This part closes the wiring end of a fan-cooled 400 W motor and lets its cooling air in. Datum: the motor's rear face; angles from one of the two fixing threads.

- It fits over a 137 mm spigot that runs from the face 14 mm forward to a shoulder.
- Two M4 threads, radial, opposite each other, 5 mm forward of the face.
- Inside, a capacitor reaches 46 mm behind the face.
- Mains cord: strain-relief bushing in a 14 mm hole with flats 12.6 mm apart, at radius 50, −45°.
- Reversing switch: 12 mm keyed bush at radius 48, +27°. It must not turn.
- Air inlet: at least 2000 mm² open, no gap wider than 5 mm.
- Lint, oil mist and occasional kicks.
- The case must be earthed through its fixings.
- 30,000 of them a year.

Kicks and earthing point to steel, and a plain round can is one draw. The blank is about 235 mm across for a can of 138.6 mm mean diameter, a ratio of 1.7, which DC01 takes in a single stroke. I use 1 mm sheet with a 4 mm inside corner and powder coat it.

The bore is 137.6 mm, 0.3 mm clear of the spigot all round. At 65 mm long, the can has its floor 50 mm behind the motor's face, 4 mm beyond the capacitor. Two 4.5 mm holes in the wall take the M4 screws, and serrated washers under their heads bite through the paint to earth it.

Air enters through 16 radial slots, 4 mm wide and 36 mm long overall, about 2250 mm² in all. They fan over the part of the end that the cord and switch leave free. At their inner ends a little over 2 mm of metal remains between them. The switch's hole keeps a small key that stops the bush turning.

The model, in FreeCAD:

```python
"""Rear cover.

z runs rearward from the can's mouth, which lies 13.8 mm forward of the motor's rear face.
Angles run anticlockwise as seen from behind; the thread from which the brief counts them is at 282 degrees.
BARREL_END, CAN_AT and CAN_SCREW_AT are counted rearward from a plane 136 mm forward of the motor's rear face.
"""

import FreeCAD as App
import Part
from FreeCAD import Vector
from math import cos, radians, sin, sqrt

CLEAR = {4: 4.5, 5: 5.5, 6: 6.6, 10: 11}
BARREL_END = 122
ARM_ANGLE = 12
CAN_AT, CAN_L, CAN_T, CAN_BORE, CAN_CORNER, CAN_SCREW_AT = BARREL_END + 0.2, 65, 1, 68.8, 4, 131
CAN_VENT, CAN_VENT_W, CAN_VENT_ANGLES = (24, 56), 4, range(99, 330, 15)
CORD_ANGLE, CORD_R, CORD_HOLE, CORD_FLATS = 237, 50, 14, 12.6  # cut-out of the strain relief bushing
TOGGLE_ANGLE = 309
TOGGLE_R = 48
TOGGLE_D = 12
TOGGLE_KEY = (5.1, 1.9)

Z = Vector(0, 0, 1)


def polar(r, angle, z=0):
    return Vector(r * cos(radians(angle)), r * sin(radians(angle)), z)


def round_ended(length, width, flat):
    """A piece as thick as the can, with two flats along x joined by arcs."""
    x, y = flat / 2, width / 2
    a, b, c, d = Vector(x, -y, 0), Vector(x, y, 0), Vector(-x, y, 0), Vector(-x, -y, 0)
    outline = Part.Wire([
        Part.Arc(a, Vector(length / 2, 0, 0), b).toShape(),
        Part.LineSegment(b, c).toShape(),
        Part.Arc(c, Vector(-length / 2, 0, 0), d).toShape(),
        Part.LineSegment(d, a).toShape(),
    ])
    return Part.Face(outline).extrude(Z * CAN_T)


def cord_hole():
    flat = sqrt(CORD_HOLE**2 - CORD_FLATS**2)
    return round_ended(CORD_HOLE, CORD_FLATS, flat).translated(polar(CORD_R, CORD_ANGLE, CAN_L - CAN_T))


def toggle_hole():
    key_w = TOGGLE_KEY[1] - 0.2
    key = Part.makeBox(4, key_w, CAN_T, Vector(TOGGLE_KEY[0] + 0.1, -key_w / 2, 0))
    key = key.makeFillet(0.5, [e for e in key.Edges if e.BoundBox.ZLength > CAN_T / 2])
    return (
        Part.makeCylinder(TOGGLE_D / 2 + 0.1, CAN_T)
        .cut(key)
        .rotated(Vector(0, 0, 0), Z, TOGGLE_ANGLE + 90)
        .translated(polar(TOGGLE_R, TOGGLE_ANGLE, CAN_L - CAN_T))
    )


def rounded_cylinder(radius, height, corner):
    body = Part.makeCylinder(radius, height)
    return body.makeFillet(corner, [e for e in body.Edges if e.CenterOfMass.z > height - 0.01])


def cup(bore, height, thickness, corner):
    """A drawn cup with its mouth at z = 0."""
    inside = rounded_cylinder(bore, height - thickness, corner)
    return rounded_cylinder(bore + thickness, height, corner + thickness).cut(inside)


cover = cup(CAN_BORE, CAN_L, CAN_T, CAN_CORNER).cut(cord_hole()).cut(toggle_hole())

vent_l = CAN_VENT[1] - CAN_VENT[0]
vent = round_ended(vent_l + CAN_VENT_W, CAN_VENT_W, vent_l)
vent.translate(Vector(sum(CAN_VENT) / 2, 0, CAN_L - CAN_T))
vents = [vent.rotated(Vector(0, 0, 0), Z, CORD_ANGLE + angle) for angle in CAN_VENT_ANGLES]
cover = cover.cut(vents)

# two opposite screw holes through the wall
reach = CAN_BORE + CAN_T + 1
screw_holes = Part.makeCylinder(
    CLEAR[4] / 2,
    2 * reach,
    polar(-reach, ARM_ANGLE + 90, CAN_SCREW_AT - CAN_AT),
    polar(1, ARM_ANGLE + 90),
)
cover = cover.cut(screw_holes)

result = cover
Part.show(result)
```
